An AI processor in a small drone gives off 4.5 W into a flat aluminium plate. This part passes that heat to moving air, on the desk as well as in flight.

- Plate: 27 mm wide and 25 mm long in the air's direction, facing down. The part is bonded to it.
- Duct: 23.7 mm wide at its floor, which lies 3.55 mm under the plate.
- Air: a blower at one end, rated at 15 l/min. About half is expected to pass through this part.
- Temperature: aim for no more than 45 K above the room.
- Mass counts, since the aircraft must fly for as long as it can.
- Yearly need: 5,000.

Low mass and a 3.55 mm duct call for many thin walls. I fold 0.2 mm aluminium strip into a square wave, which wastes no metal and needs no milling. Its flat crests give the epoxy a surface to hold.

Sixteen walls at 1.5 mm pitch make it 22.7 mm wide, with 0.5 mm free on each side. It is 3 mm high, which leaves 0.55 mm over the duct's floor, and 24 mm long.

The channels are 1.3 mm wide and offer about 2,500 mm². At some 65 W/m²K the fins stand 4.5 / (65 x 0.0025) = 28 K above the passing air. That air warms on its way, while some heat leaves through the boards, so I expect about 39 K above the room, to be measured.

The part in CadQuery (millimetres):

```python
"""Cooling fins. A folded strip; the first wall stands at x = 0."""

import cadquery as cq

FIN_T, FIN_PITCH, FIN_H, FINS, FIN_L = 0.2, 1.5, 3, 16, 24

walls = [(k * FIN_PITCH, 0) for k in range(FINS)]
folds = [(k * FIN_PITCH, FIN_T / 2 if k % 2 else FIN_H - FIN_T / 2) for k in range(FINS - 1)]

fins = (
    cq.Workplane("XZ")
    .pushPoints(walls)
    .rect(FIN_T, FIN_H, centered=(True, False))
    .extrude(-FIN_L)
    .pushPoints(folds)
    .rect(FIN_PITCH, FIN_T, centered=(False, True))
    .extrude(-FIN_L)
)

result = fins
```
